Dust must stay out of an electrical bay whose flat steel lid, 670 x 250 mm with 8 mm corners, is screwed down over an opening in a flat top. Measured from the lid's lower left corner, the opening runs from 22 to 620 mm and from 22 to 228 mm, also with 8 mm corners. Ten nuts stand in the top at 11, 173, 335, 497 and 659 mm along, and at 11 and 239 mm across. Their round heads are 10 mm wide and rise 2 mm, and the lid comes to rest on them. The seal lies between lid and top, must stay in place when the lid is lifted off for service, and is needed 120 times a year.

The nut heads set the closed gap at 2 mm, so the seal has to be thicker than that and soft. I choose closed-cell foam 3 mm thick: the lid squeezes it by a third and then lands on steel, so the screws cannot crush it further. Closed cells keep dust from working through. A self-adhesive back holds it to the top when the lid comes off.

It is one closed frame, with no joint to leak, and covers all the land between lid edge and opening. The nut heads pass through 11 mm holes, 0.5 mm clear all round. On the 22 mm sides that leaves 5.5 mm of foam both inside and outside each hole, so the seal runs unbroken past every screw. At 120 a year it is laser-cut from sheet, which needs no cutting die.

The part in build123d (millimetres):

```python
"""Lid gasket. The lid's lower left corner lies at x = -290, y = 620; z = 0 is halfway through the foam."""

from build123d import *

X, Y, Z = Vector(1, 0, 0), Vector(0, 1, 0), Vector(0, 0, 1)
LID_X = (-290, 380)
LID_Y = (620, 870)
LID_LAP = 22
LID_SCREWS = [(LID_X[0] + 11 + k * (LID_X[1] - LID_X[0] - 22) / 4, y) for k in range(5) for y in (LID_Y[0] + 11, LID_Y[1] - 11)]
GASKET_T, NUT_HEAD = 3, (10, 2)  # a lid squeezes its foam gasket down to the heads of its rivet nuts
TUBE_W = 50
LEFT_X = -315
TRAY_X = (LEFT_X + TUBE_W / 2, 335)
BAY_OPENING = (LID_X[0] + LID_LAP, TRAY_X[1] - 5), (LID_Y[0] + LID_LAP, LID_Y[1] - LID_LAP)


def at(x, y, z, way=Z, across=None):
    """A place whose z axis points along way."""
    return Location(Plane((x, y, z), x_dir=across or (Y if abs(way.X) > 0.99 else X), z_dir=way))


def on(z, points):
    return [(x, y, z) for x, y in points]


def rod(d, z0, z1, mode=Mode.ADD):
    with Locations((0, 0, (z0 + z1) / 2)):
        Cylinder(d / 2, abs(z1 - z0), mode=mode)


def holes(d, depth, points, way=Z):
    """Holes from a face that looks along way."""
    with Locations(*[at(*p, way) for p in points]):
        rod(d, -depth, 0, Mode.SUBTRACT)


def turn_at(points, k):
    """The sine of the left turn that a chain of points takes at its point k."""
    a, b, c = (Vector(points[(k + i) % len(points)]) for i in (-1, 0, 1))
    return (b - a).normalized().cross((c - b).normalized()).Z


def outline(points, radius=0, plane=Plane.XY):
    with BuildSketch(plane) as shape:
        Polygon(*(points if sum(turn_at(points, k) for k in range(len(points))) > 0 else points[::-1]), align=None)
        if radius:
            fillet(shape.vertices(), radius)
    return shape.sketch


def panel(xs, ys, radius=3, plane=Plane.XY):
    return outline([(min(xs), min(ys)), (max(xs), min(ys)), (max(xs), max(ys)), (min(xs), max(ys))], radius, plane)


with BuildPart() as gasket:
    extrude(panel(LID_X, LID_Y, 8), GASKET_T / 2, both=True)
    extrude(panel(*BAY_OPENING, 8), GASKET_T, both=True, mode=Mode.SUBTRACT)
    holes(NUT_HEAD[0] + 1, GASKET_T, on(GASKET_T / 2, LID_SCREWS))

result = gasket.part
```
